In a survey drone's left wing, one rib holds a removable boom with two lift motors, and also the end of the wing's joiner. Positions are aft of the local leading edge, in mm; heights are from the chord line.
- Wing: chord 316, 11.5% thick, 3% camber; skins bonded above and below.
- Boom: M5 thumb screws from above at 78.5 and 249.5. From below come two 12 mm spigots on the same axes, with tips at −2 and +5. They must align the boom before its plugs meet, despite scatter in their spacing.
- Two motor sockets at 175 and 216, facing down: flanges 39 × 12.5, long side fore and aft.
- Joiner sleeve, 30 across, at 104.5 / +9.5, arriving from inboard and ending 52 mm outboard of the boom's axis.
- Spar at 142: a web 4 thick, and caps 12 × 2.
- Wiring: the motor leads leave the sockets' backs inboard; the aileron's lead runs outboard through the rib at 195.5 / +12, between the sockets.
- Loads: 226 N upward from the boom, about 800 N across the sleeve's end.
- One per aircraft, 150 aircraft a year.

Boom, joiner, spar and sockets all meet within one wing section. In sintered PA12 they share one piece; built up from sheet they would need many glued blocks.

The base is a 6 mm rib, notched for the spar. A block round the sleeve, about 65 mm long, is bonded to the spar's web and caps and passes the joiner's load to them. There, 800 N on 30 × 65 mm is only 0.4 MPa.

Under each thumb screw stands a 19 mm pillar from skin to skin, so tightening can't crush the wing. The rear spigot's seat is round, 12.2 mm; the front one is a slot 1.2 mm longer, as is its screw hole. The rear seat, nearer the sockets, thus locates the boom, and the front takes up scatter.

The sockets interrupt the rib. A wall on their outboard side, 6 mm thick beside the flanges, carries it past them.

CAD program (CadQuery, mm):

```python
"""Left boom rib. The origin is the leading edge of the wing's root: x runs outboard, y aft, z up from the chord line.
The boom's axis is at x = 366, where the local leading edge lies at y = 31.5."""

from math import atan2, cos, sqrt, tan
import cadquery as cq

BOND = 0.16  # glue line
SEAM = BOND / 2  # each half shell stops this far from its parting
ROOT_X, ROOT_Y, WING_Z = 150, 537, 308
BOOM_X = 516
BOOM_SCREWS = (647, 818)
JOINER_Y = 673
JOINER_Z = 317.5
SLEEVE_D = 30
RIB_T = 3
RIBS = (420, 886, 1240, 1450)
WIRE_WAY = 0.63
CAP = (12, 2)
RIB_NOSE = 0.045
WEB_T = 4
MOTOR_PLUG_L = 39
PLUG_PAIR = 8.4
PLUG_Y = 764
BOOM_PLUG_Z = 299
MOTOR_PLUG_PITCH = 41
BOOM_POSTS = (336.5, 324.5)
POST_D = 10
BOOM_PILOTS = (306, 313)
PILOT_D = 12
PILOT_PLAY, PILOT_SLOT, POST_BORE = 0.2, 1.2, 5.5  # the front seat and its screw hole are longer than wide by PILOT_SLOT


def box(x0, x1, y0, y1, z0, z1, at):
    return cq.Workplane(at).pushPoints([(x0, y0, z0)]).box(x1 - x0, y1 - y0, z1 - z0, centered=False)


def rod(d, z0, z1, at):
    return cq.Workplane("XY", origin=at).workplane(offset=z0).circle(d / 2).extrude(z1 - z0)


def foil_point(part, side, chord, camber, thick, out=0):
    """y and z on a NACA four-digit section at that part of its chord, out beyond the inside of the skin."""
    def spot(u):
        t = u * u
        mean = camber * (1 - ((t - 0.4) / (0.4 if t < 0.4 else 0.6)) ** 2)
        half = 5 * thick * (0.2969 * u - 0.126 * t - 0.3516 * t ** 2 + 0.2843 * t ** 3 - 0.1036 * t ** 4)
        return cq.Vector(t * chord, (mean + side * half) * chord + side * SEAM * t, 0)
    here = spot(sqrt(part))
    along = (spot(sqrt(part) + 1e-4) - spot(sqrt(part) - 1e-4)).normalized()
    return here.x - side * along.y * out, here.y + side * along.x * out


def foil_points(side, chord, camber, thick, out=0, start=0, end=1):
    return [foil_point((sqrt(start) + (sqrt(end) - sqrt(start)) * k / 14) ** 2, side, chord, camber, thick, out) for k in range(15)]


class Panel:
    """A straight-tapered left wing panel: x runs out along it from the leading edge of its root."""

    def __init__(self, span, root, tip, sweep, camber, thick, spar):
        self.span, self.root, self.tip, self.sweep = span, root, tip, sweep
        self.camber, self.thick, self.spar = camber, thick, spar

    def chord(self, x):
        return self.root + (self.tip - self.root) * x / self.span

    def nose(self, x):
        return cq.Vector(x, self.sweep * x / self.span, 0)

    def spot(self, x, part, side, out=0):
        return self.nose(x) + cq.Vector(0, *foil_point(part, side, self.chord(x), self.camber, self.thick, out))

    def middle(self, x, part):
        return (self.spot(x, part, 1) + self.spot(x, part, -1)) * 0.5

    def depth(self, x, part):
        return (self.spot(x, part, 1) - self.spot(x, part, -1)).z

    def on_skin(self, x, part, side, out):
        """A place on the skin: x along the span, z outward."""
        here = self.spot(x, part, side, out)
        along = self.spot(x + 1, part, side, out) - here
        return cq.Plane(here, along, along.cross(self.spot(x, part + 1e-3, side, out) - here) * side)

    def section(self, x, out=0, start=0, end=1):
        upper, lower = (foil_points(side, self.chord(x), self.camber, self.thick, out, start, end) for side in (1, -1))
        plane = cq.Workplane("YZ", origin=self.nose(x).toTuple())
        if start:
            return (
                plane.spline(upper[::-1], parameters=list(range(len(upper))))
                .lineTo(*lower[0])
                .spline(lower, parameters=list(range(len(lower))))
                .close()
            )
        points = upper[::-1] + lower[1:]
        return plane.spline(points, parameters=list(range(len(points)))).close()

    def solid(self, x0, x1, out=0, start=0, end=1):
        return cq.Workplane(obj=cq.Solid.makeLoft([self.section(x, out, start, end).val() for x in (x0, x1)], True))


WING = Panel(span=1718, root=355, tip=173, sweep=148, camber=0.03, thick=0.115, spar=0.45)

SLEEVE_L = RIBS[0] - RIB_T / 2
MOTOR_PLUG_YS = (PLUG_Y - MOTOR_PLUG_PITCH / 2, PLUG_Y + MOTOR_PLUG_PITCH / 2)
BOOM_POCKET = MOTOR_PLUG_PITCH + MOTOR_PLUG_L + 2
SPAR_SWEEP = atan2(WING.middle(1, WING.spar).y - WING.middle(0, WING.spar).y, 1)


def plug_seat(at, length):
    """Cutter for a D-sub connector: room for the pair, a window for its body and pilot holes."""
    screws = [(-(length - 6) / 2, 0), ((length - 6) / 2, 0)]
    return (
        box(-length / 2 - 1, length / 2 + 1, -7, 7, 0, PLUG_PAIR + 6, at)
        .union(box(6.5 - length / 2, length / 2 - 6.5, -5.8, 5.8, -15, 1, at))
        .union(cq.Workplane(at).workplane(offset=-8).pushPoints(screws).circle(0.9).extrude(9))
    )


def pilot_seats(posts, pilots):
    """Cutters for two spigots and their screws. The rear seat, nearer the plugs, locates; the front one is a slot along y."""
    cutters = []
    for (front, rear), d, over in ((posts, POST_BORE, 1), (pilots, PILOT_D + PILOT_PLAY, 0)):
        slot = cq.Workplane("XY", origin=front).workplane(offset=over).slot2D(PILOT_SLOT + d, d, 90).extrude(-50)
        cutters += [slot, rod(d, -50, over, rear)]
    return cutters


def rib_blank(panel, x, thick, end):
    """A rib with its notches and holes."""
    side = cq.Workplane("YZ", origin=(x, 0, 0))
    spar = panel.middle(x, panel.spar)
    web = WEB_T + 0.3 + thick * tan(SPAR_SWEEP)
    rib = (
        panel.section(x + thick / 2, -BOND, RIB_NOSE, end).extrude(-thick)
        .cut(side.center(spar.y, spar.z - 20).rect(web, 40).extrude(thick, both=True))
        .cut(
            side.center(spar.y, spar.z)
            .rarray(1, panel.depth(x, panel.spar), 1, 2)
            .rect(CAP[0] + 1, 2 * CAP[1] + 1.8)
            .extrude(thick, both=True)
        )
    )
    for part in (0.14, WIRE_WAY):
        middle = panel.middle(x, part)
        rib = rib.cut(
            side.center(middle.y, middle.z)
            .slot2D(round(0.11 * panel.chord(x)), round(0.58 * panel.depth(x, part)))
            .extrude(thick, both=True)
        )
    return rib.cut(
        side.center(JOINER_Y - ROOT_Y, JOINER_Z - WING_Z).circle((SLEEVE_D + BOND) / 2).extrude(thick, both=True)
    )


def spar_saddle(x0, x1):
    """A block round the joiner's sleeve, bonded to the spar's web and caps: it hands the wing's bending to the joiner."""
    front = JOINER_Y - ROOT_Y - SLEEVE_D / 2 - 3
    back0, back1 = (WING.middle(x, WING.spar).y - (WEB_T / 2 + BOND) / cos(SPAR_SWEEP) for x in (x0, x1))
    saddle = (
        cq.Workplane("XY", origin=(0, 0, -30))
        .polyline([(x0, front), (x1, front), (x1, back1), (x0, back0)])
        .close()
        .extrude(70)
    )
    for side in (1, -1):
        cap = WING.on_skin(x0, WING.spar, side, -2 * BOND - CAP[1])
        saddle = saddle.cut(box(-5, x1 - x0 + 5, -CAP[0] / 2 - 1, CAP[0], 0, 30, cap))
    return saddle


def make_left_boom_rib():
    x = BOOM_X - ROOT_X
    plug_z = BOOM_PLUG_Z + PLUG_PAIR - WING_Z
    plugs = cq.Plane.XY((x, PLUG_Y - ROOT_Y, plug_z))
    posts, pilots = (
        [(x, y - ROOT_Y, z - WING_Z) for y, z in zip(BOOM_SCREWS, heights)] for heights in (BOOM_POSTS, BOOM_PILOTS)
    )

    pads = spar_saddle(x - 15, SLEEVE_L - 2)
    for at in posts:
        pads = pads.union(rod(PILOT_D + 7, -50, 0, at))
    for side, top in ((-12, 6), (2, 40)):  # the outboard wall carries the rib past the sockets
        pads = pads.union(box(side, 13, -BOOM_POCKET / 2 - 3, BOOM_POCKET / 2 + 8, -15, top, plugs))
    pads = pads.intersect(WING.solid(x - 20, SLEEVE_L, -BOND - 0.1, 0, 0.92))

    rib = rib_blank(WING, x, 2 * RIB_T, 0.92).union(pads)
    for at in posts:
        rib = rib.union(rod(POST_D, -8, 0, at))
    rib = rib.cut(
        cq.Workplane("YZ", origin=(0, JOINER_Y - ROOT_Y, JOINER_Z - WING_Z))
        .circle((SLEEVE_D + 0.2) / 2)
        .extrude(SLEEVE_L)
    )
    for cutter in pilot_seats(posts, pilots):
        rib = rib.cut(cutter)
    for y in MOTOR_PLUG_YS:
        socket = cq.Plane(origin=(x, y - ROOT_Y, plug_z), xDir=(0, 1, 0), normal=(0, 0, -1))
        rib = rib.cut(plug_seat(socket, MOTOR_PLUG_L))
    return rib.cut(box(-5, 15, -6, 6, 9, 16, plugs))


result = make_left_boom_rib()
```
